- Rear end of an AGV motor: holds the shaft's rear bearing and houses the parking brake. Datum: its face on the motor shell, z rearward.
- Shell: 78 mm square with cut-away corners, bore 64. Four M4 tie screws come through it at (-22, 33.5) and its quarter turns.
- Motor's mounting screws: four M5, heads 8.5 across, on an 88 mm circle, from 45°. They and their key pass this part from the rear, along the cut-away corners.
- Bearing 12 x 28 x 8 from z -11, then a wave washer working at 1.4 mm.
- Sensor board, 55 across, on z -11: two M3 at 23.4 from the axis, at 90° and 270°.
- Brake, 56 across and 32 long, from z 1: three M3 on a 48 mm circle, from 60°. 1 N m.
- Rear cover at z 40: 57 mm spigot with O-ring, four M3 on a 63 mm circle, from 45°.
- IP54; painted motor.
- Make 500 a year.

Bearing, shell spigot and brake share one axis, so this is a turned part. A sawn 6061-T6 blank is turned first, then milled to the shell's outline and drilled from both ends.

The front steps into the shell: a 64 mm spigot, 4 mm long, centres it, and a 55 mm nose carries the bearing out to z -11. The bearing's seat is 9.4 mm deep, exactly the bearing plus the working wave washer.

A 14 mm plate takes the tie screws in threads 8.2 mm deep. Behind it a drum 75 mm across, with a 9 mm wall, leaves 0.5 mm round the brake. Four shallow scallops in line with the shell's corners thin that wall to 6.2 mm, still enough for the cover's M3 threads. The drum's mouth is tapered over 1.4 mm so that the O-ring enters without being cut.

The brake's threads go right through the 12 mm floor and are relieved for 4 mm at the front.

The model, in build123d:

```python
"""Brake housing."""

import math
from build123d import *

SLIP = 0.03
LEAD_IN = 0.5
PITCH = {3: 0.5, 4: 0.7, 5: 0.8, 6: 1, 8: 1.25, 12: 1.5}
TAP_DRILL = {3: 2.5, 4: 3.3, 5: 4.2, 6: 5, 8: 6.8, 12: 10.5}
CLEARANCE = {3: 3.4, 4: 4.5, 5: 5.5, 6: 6.6}
B6001 = (12, 28, 8)
FRAME = 78
PLATE_T = 14
DRUM_L = 26
NOTCH, NOTCH_R, RIB_CHAMFER = 26.5, 4.5, 2  # corner channels for the mounting screws
GROOVES, GROOVE_DEPTH = [(-15, 2.2), (-10.4, 2.2), (-5.8, 2.2), (5.8, 2.2), (10.4, 2.2), (15, 2.2), (19.8, 2.6)], 2.5  # place, width
FLAT_BAND = 13  # half width of the cable side's smooth band
TIE_AT = (-22, 33.5)
TIE_SCREW = 4
TIE_THREAD_DEPTH = 8.2
STATOR_D = 64
SHAFT_HOLE_D = 14
HOUSING_SPIGOT, SHIELD_D, SHIELD_L, BRAKE_FLOOR = 4, 55, 11, 1
WAVE = (27.6, 23, 0.3, 1.4)
DRUM_D, DRUM_BORE, SCALLOP_R, SCALLOP_DEPTH = 75, 57, 9, 2.8
BRAKE_PCD = 48
BRAKE_THREAD_RELIEF = 4
BOARD_THREAD_DEPTH = 5.2
HALL_SCREW_Y = 23.4
CAP_PCD = 63
CAP_THREAD_DEPTH = 6
ORING_RAMP = 1.4


def polar(r, angle):
    return r * math.cos(math.radians(angle)), r * math.sin(math.radians(angle))


def circle_of(diameter, count, start):
    return [polar(diameter / 2, start + k * 360 / count) for k in range(count)]


CAP_SCREWS = circle_of(CAP_PCD, 4, 45)
BRAKE_SCREWS = circle_of(BRAKE_PCD, 3, 60)
HALL_SCREWS = circle_of(2 * HALL_SCREW_Y, 2, 90)
TIE_SCREWS = circle_of(2 * math.hypot(*TIE_AT), 4, math.degrees(math.atan2(TIE_AT[1], TIE_AT[0])))
UP = (Align.CENTER, Align.CENTER, Align.MIN)
DOWN = (Align.CENTER, Align.CENTER, Align.MAX)


def eased(before, corner, after):
    """The points that stand for a corner: itself, the two ends of its chamfer, or three points on its rounding."""
    at, size = Vector(corner[:2]), corner[2] if len(corner) == 3 else 0
    if not size:
        return [at]
    back, on = ((Vector(c[:2]) - at).normalized() for c in (before, after))
    if size > 0:
        return [at + back * size, at + on * size]
    half = math.radians(back.get_angle(on)) / 2
    reach = -size / math.tan(half)
    return [at + back * reach, at + (back + on).normalized() * (size - size / math.sin(half)), at + on * reach]


def outline(corners, plane=Plane.XY):
    """A closed outline. A corner is (u, v), or (u, v, size): chamfered, or rounded if the size is negative."""
    runs = [eased(corners[k - 1], corner, corners[(k + 1) % len(corners)]) for k, corner in enumerate(corners)]
    with BuildSketch(plane) as sketch:
        with BuildLine():
            for run, following in zip(runs, runs[1:] + runs[:1]):
                if len(run) == 3:
                    ThreePointArc(*run)
                elif len(run) == 2:
                    Line(*run)
                Line(run[-1], following[0])
        make_face()
    return sketch.sketch


def section(corners):
    """Half section (radius, z) of a turned piece."""
    return outline(corners, Plane.XZ)


def drill_depth(d, depth):
    return depth + 3 * PITCH[d]


def tapped_hole(d, depth):
    """Blind thread with its tap drill, going down from z = 0."""
    with BuildPart() as hole:
        Cylinder(d / 2, depth, align=DOWN)
        Cylinder(TAP_DRILL[d] / 2, drill_depth(d, depth), align=DOWN)
    return hole.part


def quarter_turns(corners, turns):
    for _ in range(turns):
        corners = [(-c[1], c[0], *c[2:]) for c in corners]
    return corners


def motor_corners(grooved):
    """The motor's square with its four corner channels; side 3 is the cable side."""
    half, corners = FRAME / 2, []
    for side in range(4):
        edge = [(NOTCH, NOTCH, -NOTCH_R), (NOTCH, half, RIB_CHAMFER)]
        for at, width in GROOVES[::-1] if grooved else []:
            if side < 3 or abs(at) > FLAT_BAND:
                a, b, floor = at + width / 2, at - width / 2, half - GROOVE_DEPTH
                edge += [(a, half), (a, floor, -0.6), (b, floor, -0.6), (b, half)]
        corners += quarter_turns([*edge, (-NOTCH, half, RIB_CHAMFER)], side)
    return corners


HOUSING_BLANK_D = 94
WAVE_FLOOR = B6001[2] + WAVE[3] - SHIELD_L


def housing_corners():
    seat, shield, spigot, blank, drum, end = B6001[1] / 2, SHIELD_D / 2, (STATOR_D - SLIP) / 2, HOUSING_BLANK_D / 2, DRUM_D / 2, PLATE_T + DRUM_L
    return [(seat, -SHIELD_L, LEAD_IN), (shield, -SHIELD_L, LEAD_IN), (shield, -HOUSING_SPIGOT), (spigot, -HOUSING_SPIGOT, LEAD_IN), (spigot, 0), (blank, 0), (blank, PLATE_T),
            (drum, PLATE_T), (drum, end, 0.3), (DRUM_BORE / 2 + LEAD_IN, end), (DRUM_BORE / 2, end - ORING_RAMP),
            (DRUM_BORE / 2, BRAKE_FLOOR), (SHAFT_HOLE_D / 2, BRAKE_FLOOR), (SHAFT_HOLE_D / 2, WAVE_FLOOR), (seat, WAVE_FLOOR)]


SCALLOPS = circle_of(DRUM_D + 2 * (SCALLOP_R - SCALLOP_DEPTH), 4, 45)

with BuildPart() as housing:
    revolve(section(housing_corners()), Axis.Z)
    with BuildSketch():  # the plate follows the shell's outline
        Circle(HOUSING_BLANK_D)
        add(outline(motor_corners(grooved=False)), mode=Mode.SUBTRACT)
    extrude(amount=PLATE_T, mode=Mode.SUBTRACT)
    with Locations(*[(x, y, PLATE_T) for x, y in SCALLOPS]):
        Cylinder(SCALLOP_R, DRUM_L, align=UP, mode=Mode.SUBTRACT)
    with Locations(*[(x, y, PLATE_T + DRUM_L) for x, y in CAP_SCREWS]):
        add(tapped_hole(3, CAP_THREAD_DEPTH), mode=Mode.SUBTRACT)
    with Locations(*[Location((x, y, -SHIELD_L), (180, 0, 0)) for x, y in BRAKE_SCREWS]):  # M3, tapped through from the front
        CounterBoreHole(3 / 2, CLEARANCE[3] / 2, BRAKE_THREAD_RELIEF, SHIELD_L + BRAKE_FLOOR)
    with Locations(*[Location((x, y, -SHIELD_L), (180, 0, 0)) for x, y in HALL_SCREWS]):
        add(tapped_hole(3, BOARD_THREAD_DEPTH), mode=Mode.SUBTRACT)
    with Locations(*[Location((x, y, 0), (180, 0, 0)) for x, y in TIE_SCREWS]):
        add(tapped_hole(TIE_SCREW, TIE_THREAD_DEPTH), mode=Mode.SUBTRACT)

result = housing.part
```
